We want a tread for the driven wheels of an 8.1 kg robotic mower. It must grip damp grass on a 40 % slope.

Datum: the wheel's axis, at the tread's inner side; Z outward.
- The wheel is a polypropylene moulding, finished before the tread goes on. Its rim runs from Z = 2.5 to 33, with a radius of 88.2 growing to 88.6 mm. At Z = 33 a lip rises to radius 91.
- Twelve ribs across the rim, 3.4 mm wide at Z = 33 and 2.6 mm at Z = 2.5, stand 1.2 mm proud.
- Rolling radius 98 mm; the axle height depends on it.

Each wheel carries 35 N and turns at 36 rpm with up to 4.5 N·m, both ways. The tread must never creep on the rim. 40,000 a year.

TPE can be injected straight over the polypropylene wheel and bonds to it, so no glue or stretching is needed. The bond isn't left alone with the torque: the rim's twelve ribs sit in the tyre. At 4.5 N·m they share about 50 N over some 440 mm², or 0.11 MPa.

The band is about 3.5 mm thick. At the inner side it wraps round the rim's end down to radius 86.2, and outside it stops against the wheel's lip; both keep it from walking off outward. Inward, only the bond holds it: a side force as great as the wheel's load of 35 N puts about 0.002 MPa on the rim's 17,000 mm².

Grip comes from two rows of 24 lugs, 6 mm high, which reach the 98 mm radius. A lug tapers from 7.4 mm at its root to under 5 mm at its tip. The rows are staggered by half a pitch, so one row's lugs bite between the other's. The mould parts between the rows, and the lugs get slightly lower toward the sides to leave it.

The model, in CadQuery:

```python
"""Tyre. Moulded over the wheel's rim, to which it bonds."""

import math
import cadquery as cq

WALL = 2.5
WHEEL_R = 98
RIM_R = 88.6
TYRE_R = 92
TYRE_W = 33
KEY_H = 1.2
LUG_COUNT = 24
TYRE_KEYS = 12


def slope(degrees):
    return math.tan(math.radians(degrees))


def wedge(root, tip):
    """The flat-sided solid between two like polygons."""
    sides = [(root[k - 1], root[k], tip[k], tip[k - 1]) for k in range(len(root))]
    faces = [
        cq.Face.makeFromWires(cq.Wire.makePolygon([cq.Vector(*p) for p in points], close=True))
        for points in (root, tip, *sides)
    ]
    return cq.Solid.makeSolid(cq.Shell.makeShell(faces))


def rib(width, length, z0, z1, x, draft):
    """A rib or pad with square corners, width by length at its root z0."""
    less = 2 * abs(z1 - z0) * slope(draft)

    def corners(z, k):
        return [
            (x + i * (width - k) / 2, j * (length - k) / 2, z)
            for i, j in ((1, -1), (1, 1), (-1, 1), (-1, -1))
        ]

    return wedge(corners(z0, 0), corners(z1, less))


def tyre_keys():
    """Ribs on the rim that drive the tyre."""
    key = rib(KEY_H + 2, 3.4, TYRE_W, WALL, RIM_R + KEY_H / 2 - 1, 0.75)
    return cq.Workplane("XY").polarArray(0, 0, 360, TYRE_KEYS).eachpoint(lambda loc: key.moved(loc))


mid, lip = TYRE_W / 2, RIM_R - 2.4


def lug(z, share):
    return [
        (TYRE_R - 1.5 + (WHEEL_R - TYRE_R + 1.5) * share * up, y * share, z)
        for up, y in ((0, -4), (1, -2.4), (1, 2.4), (0, 4))
    ]


tyre = (
    cq.Workplane("XZ")
    .polyline([
        (lip + 0.2, 0),
        (TYRE_R - 3, 0),
        (TYRE_R - 0.3, 2),
        (TYRE_R, mid),
        (TYRE_R - 0.3, TYRE_W),
        (RIM_R, TYRE_W),
        (RIM_R - 0.4, WALL),
        (lip, WALL),
    ])
    .close()
    .revolve(360, (0, 0, 0), (0, 1, 0))
)

for start, end in ((0, 2.2), (180 / LUG_COUNT, TYRE_W - 0.5)):
    block = wedge(lug(mid, 1), lug(end, 0.92))
    tyre = tyre.union(
        cq.Workplane("XY").polarArray(0, start, 360, LUG_COUNT).eachpoint(lambda loc: block.moved(loc))
    )

result = tyre.cut(tyre_keys())
```
